This shaft drives both legs of a walking toy, one from each end. Distances are from the inner face of the left frame plate.

- Frame plates: 0.8 mm thick, inner faces at 0 and 13 mm, holes 2.1 mm.
- A brass pinion, bore 2.0 mm, occupies 5.5 to 10.5 mm and must be fast on the shaft.
- A brass collar, bore 2.0 mm, follows from 10.5 to 12.8 mm.
- Outside each plate sits a crank, from 1.0 to 4.85 mm beyond that plate's inner face. Both cranks are the same moulding, turned to face outward. The bore is 1.98 mm, with a flat 0.5 mm from its axis for all but the first 0.8 mm. The flat is parallel to the throw.
- The two throws must stand exactly half a turn apart.
- Running: 95 rpm at up to 6.2 N·mm. Worst case, with the legs held: 83 N·mm.
- Oiled; 2,000 a year.

Half a turn between the throws matters most, since an error there makes the toy limp. The two cranks are alike and face opposite ways, so flats that point the same way put their throws opposite. Both flats can then be milled in one set-up, without indexing.

I turn the shaft from free-cutting steel, 22.5 mm long and 2 mm at both ends. A 2.5 mm shoulder from 0.2 to 5.5 mm stops the pinion and sets the end play at the left plate. The collar's face does the same on the right. Under pinion and collar the shaft is knurled to 2.03 mm, so they bite.

The flats are 0.5 mm deep and begin 1.8 mm beyond the plates' inner faces, so the journals stay round. At 83 N·mm even a 1.5 mm round shaft would see only 125 MPa, and the flatted section is stronger than that.

CAD program (CadQuery, mm):

```python
"""Crankshaft, along z with its left end down. z = 0 is midway between the frame plates, 6.5 mm from the left plate's inner face."""

import cadquery as cq

KNURLED = 0.03
STEEL = 0.8  # sheet of the frame, small wheels, levers and feet
LEG_X = 12.75
LEVER_T = STEEL
FRAME_X, PLATE_T = 6.5, STEEL  # inner face of a plate
SECOND_X = 2.5
PINION_W = 3.5
SHAFT_BAR = 2.5
SHAFT_D = 2
END_PLAY = 0.2
SHAFT_FLAT, CRANKSHAFT = 0.5, 22.5
CRANK_GAP = 1


def turned(steps, ends=0.2, point=None):
    """A shaft along z from its steps (diameter, from, to), with both ends chamfered; the lower one by `point`, if that is given."""
    shaft = cq.Workplane("XY")
    for d, low, high in steps:
        shaft = shaft.union(cq.Workplane("XY", origin=(0, 0, low)).circle(d / 2).extrude(high - low))
    shaft = shaft.faces("<Z").edges().chamfer(point or ends)
    return shaft.faces(">Z").edges().chamfer(ends)


SHOULDER_X = FRAME_X - END_PLAY
PINION_STOP = SECOND_X - PINION_W
CRANKSHAFT_STEPS = [(SHAFT_D, -CRANKSHAFT / 2, -SHOULDER_X), (SHAFT_BAR, -SHOULDER_X, PINION_STOP), (SHAFT_D + KNURLED, PINION_STOP, SHOULDER_X),
                    (SHAFT_D, SHOULDER_X, CRANKSHAFT / 2)]
CRANK_X = (FRAME_X + PLATE_T + END_PLAY, LEG_X - LEVER_T / 2 - CRANK_GAP)
FLAT_FROM = CRANK_X[0] + 0.8

flats = (
    cq.Workplane("XY")
    .pushPoints([(SHAFT_D - SHAFT_FLAT, 0, side * (FLAT_FROM + CRANKSHAFT / 4)) for side in (-1, 1)])
    .box(SHAFT_D, 2 * SHAFT_D, CRANKSHAFT / 2)
)

result = turned(CRANKSHAFT_STEPS).cut(flats)
```
